A water-level probe warns when a flood pump's inlet is about to run dry. It needs a holder on the pump's barrel.

- Barrel: stainless steel, 220 mm outside diameter.
- Probe: M18 thread, 22 mm long, with a 24 mm hexagon collar and a 24 mm lock nut, 4 mm high. Its axis is parallel to the barrel's, 140 mm from it.
- A spanner must reach the nut.
- Drifting wood may push the probe along its axis with 300 N.
- The holder is under water for hours, among litter that catches on anything long.
- Production: 60 a year.

The probe's axis is 30 mm off the barrel's surface, so a short plate standing square to the barrel is enough. It is laser cut from 8 mm stainless 304, the barrel's own kind of steel, then welded on and passivated.

The hole is 18.5 mm for the M18 thread. A radius of 18 mm round it gives the collar and nut a full seat and leaves 8.75 mm of metal. From there the sides taper to a 24 mm foot. On a 110 mm radius the straight foot stands off only 0.7 mm at its ends, which the weld fills, so it needs no curved cut.

The 300 N push bends the foot: 300 × 30 mm over 24 × 8² / 6 mm³ is 35 MPa. Of the 22 mm thread, 8 mm is in the plate and 4 mm in the nut.

CAD program (FreeCAD, mm):

```python
"""Inlet tab. The probe's axis is z; the barrel's axis runs parallel to it at x = -140."""

import math
import FreeCAD as App
import Part
from FreeCAD import Vector

PROBE_D = 18
PROBE_TAB_T = 8
PIPE_D = 220
INLET_PROBE_R = 140

# The outline wraps a circle of radius PROBE_D and the two corners at the barrel
end_x = PIPE_D / 2 - INLET_PROBE_R
end_y = 12
leave = math.atan2(end_y, end_x) - math.acos(PROBE_D / math.hypot(end_x, end_y))
x, y = PROBE_D * math.cos(leave), PROBE_D * math.sin(leave)

arc = Part.Arc(Vector(x, -y, 0), Vector(PROBE_D, 0, 0), Vector(x, y, 0)).toShape()
sides = Part.makePolygon([
    Vector(x, y, 0),
    Vector(end_x, end_y, 0),
    Vector(end_x, -end_y, 0),
    Vector(x, -y, 0),
])
outline = Part.Wire([arc] + sides.Edges)

tab = Part.Face(outline).extrude(Vector(0, 0, PROBE_TAB_T))
hole = Part.makeCylinder(PROBE_D / 2 + 0.25, PROBE_TAB_T + 2, Vector(0, 0, -1))

result = tab.cut(hole)
Part.show(result)
```
